Hub of a driven wheel on an indoor mobile robot.

- Datum: outer face of the arm that carries the wheel; sizes run outward along the axis.
- Tread: polyurethane, 200 mm outside, 38 wide, from 2.5 to 40.5, moulded onto the hub.
- Bearings: two 6205 (25 x 52 x 15) side by side from 10 to 40, on a fixed spindle. The outer rings turn with the wheel.
- The spindle's flange, 78 mm across, reaches out to 6.
- A drive ring, 86 mm across, seats at 43 and turns the hub through six M6 screws on a 70 mm circle. Its 51.9 mm spigot enters 2.7 mm.
- Load: 700 N at rest, 1,400 N with shocks; 55 N m peak torque.
- Speed: 191 rpm.
- Quantity: 400 a year.

Because the load travels round the outer rings, they would creep in a loose seat. The bore is therefore 51.975 mm, a press of 0.025 mm. Rim and bore have to run true to each other, so both are turned in one set-up from 6061-T6, and the holes follow on the mill.

The bearings go in from outside against a 3 mm shoulder at 10. Behind it a recess of 84 mm clears the spindle's flange by 3 mm round the edge and 1 mm at the face.

The rim is 186 mm, which leaves 7 mm of tread. Two grooves, 4 wide and 1 deep, key the tread against sliding sideways.

The M6 threads are 14 mm deep, with 6 mm of metal between them and the bearing bore. At 55 N m each screw position passes 55 / (6 x 0.035) = 260 N, which the clamped face carries by friction.

Six 32 mm holes take out weight between nose and rim. They leave 11 mm under the tread's grooves.

The model, in CadQuery:

```python
"""Wheel hub. Its rim is knurled for the tread."""

import cadquery as cq

WHEEL_W = 38
TRACK = 403
RIM_D = 186
RIM_GROOVES, RIM_GROOVE = (10, 28), (4, 1)  # they key the tread to the hub: their places across it; width, depth
ARM_X, ARM_T = 170, 10
ARM_OUT = ARM_X + ARM_T
BEARING, BEARING_PRESS = (25, 52, 15), 0.025  # 6205; its outer ring turns under the load, so its seat is N7
BEARING_Z = 10  # wheel sizes run outward from the arm's outer face
BEARING_END = BEARING_Z + 2 * BEARING[2]
TYRE_Z = TRACK / 2 - ARM_OUT - WHEEL_W / 2
HUB_FACE = BEARING_END + 3
RING_PCD = 70
RING_THREAD = 14
HUB_HOLES = (130, 32)
HUB_NOSE = 90
PITCH = {3: 0.5, 4: 0.7, 5: 0.8, 6: 1, 8: 1.25, 10: 1.5, 12: 1}


def tapped(body, d, pcd, count, depth):
    """Blind tapped holes, drilled three pitches deeper than the thread."""
    body = body.polarArray(pcd / 2, 0, 360, count).hole(d, depth)
    return body.polarArray(pcd / 2, 0, 360, count).hole(round(d - PITCH[d], 1), depth + 3 * PITCH[d])


def rim_line():
    """Where hub and tread meet, from the inner side outward."""
    rim, (wide, deep) = RIM_D / 2, RIM_GROOVE
    grooves = [(r, TYRE_Z + z + e * wide / 2) for z in RIM_GROOVES for r, e in ((rim, -1), (rim - deep, -1), (rim - deep, 1), (rim, 1))]
    return [(rim, TYRE_Z), *grooves, (rim, TYRE_Z + WHEEL_W)]


seat, outer = (BEARING[1] - BEARING_PRESS) / 2, TYRE_Z + WHEEL_W
profile = [
    (42, TYRE_Z),
    *rim_line(),
    (HUB_NOSE / 2, outer),
    (HUB_NOSE / 2, HUB_FACE),
    (seat + 0.5, HUB_FACE),
    (seat, HUB_FACE - 0.5),
    (seat, BEARING_Z),
    (seat - 3, BEARING_Z),
    (seat - 3, BEARING_Z - 3),
    (42, BEARING_Z - 3),
]
hub = (
    cq.Workplane("XZ")
    .polyline(profile)
    .close()
    .revolve(360, (0, 0, 0), (0, 1, 0))
    .copyWorkplane(cq.Workplane("XY", origin=(0, 0, HUB_FACE)))
    .polarArray(HUB_HOLES[0] / 2, 30, 360, 6)
    .hole(HUB_HOLES[1])
)
hub = tapped(hub, 6, RING_PCD, 6, RING_THREAD)

result = hub
```
